This rod links the piston of a 127 mm air cylinder to the rod end that lifts a balanced arm. It works in tension, up to 7.3 kN, over a 275 mm stroke. Take the outer face of the cylinder's front cap as datum. The rod end's face travels between 44 and 319 mm outside it. Inside, the piston, 40 mm thick, must stay between the two cap spigots at 42 and 418 mm. The piston takes the rod in a pilot 25.45 mm wide and 14 mm deep, with an O-ring in its wall, and is held by an M12 screw; the rod end is held by an M16 × 1.5 stud. A bush, a lip seal and a wiper for 25.4 mm run on the rod in dry air. The shop makes 150 a year.

Seals need a hard, smooth surface, and ground, hardened and chromed 25.4 mm shafting comes with one. So the rod is sawn from stock and only its ends are worked.

The piston's limits allow a length from 376 to 436 mm. I take 405 mm, which leaves about 30 mm free at each end of the stroke. The piston end is tapped M12 and the outer end M16 × 1.5, both 28 mm deep. The M12 screw is the weakest link, at 7,300 N / 84 mm² = 87 MPa.

A spanner has to hold the rod while the rod end is tightened, so two flats 22 mm apart are milled at the outer end. They fade out within 18 mm and never reach the wiper, which stays at least 44 mm away. Both ends taper by 0.5 mm over 2 mm to lead the seals on.

The model, in CadQuery:

```python
"""Piston rod; z = 0 is its outer end, on the rod end's face, and z runs up to the piston."""

import cadquery as cq

G18, G14, G38, G12 = 9.73, 13.16, 16.66, 20.96
PITCH = {4: 0.7, 5: 0.8, 6: 1, 8: 1.25, 10: 1.5, 12: 1.75, 14: 2, 16: 1.5, G18: 0.907, G14: 1.337, G38: 1.337, G12: 1.814}
CORE = {4: 3.3, 5: 4.2, 6: 5, 8: 6.8, 10: 8.5, 12: 10.2, 14: 12, 16: 14.5, G18: 8.8, G14: 11.8, G38: 15.5, G12: 19.05}
LEAD_IN = 0.5
LEAD_L = 2
ROD_D = 25.4
ROD_L = 405
ROD_THREAD = 28
ROD_FLATS, ROD_FLAT_L, FLAT_CUTTER = 22, 12, 19.05  # for a spanner


def tapped(body, face, d, depth):
    """A blind thread, with three pitches of drilled hole under it."""
    return body.faces(face).workplane().cboreHole(CORE[d], d, depth, depth + 3 * PITCH[d])


length = ROD_L

rod = (
    cq.Workplane("XZ")
    .polyline([
        (0, 0),
        (ROD_D / 2 - LEAD_IN, 0),
        (ROD_D / 2, LEAD_L),
        (ROD_D / 2, length - LEAD_L),
        (ROD_D / 2 - LEAD_IN, length),
        (0, length),
    ])
    .close()
    .revolve(360, (0, 0), (0, 1))
)
rod = tapped(rod, ">Z", 12, ROD_THREAD)
rod = tapped(rod, "<Z", 16, ROD_THREAD)

# the flats run out in the cutter's radius, which leads the seals on
flats = (
    cq.Workplane("YZ")
    .rarray(ROD_FLATS + FLAT_CUTTER, 1, 2, 1)
    .slot2D(2 * ROD_FLAT_L + FLAT_CUTTER, FLAT_CUTTER, 90)
    .extrude(ROD_D, both=True)
)

result = rod.cut(flats)
```
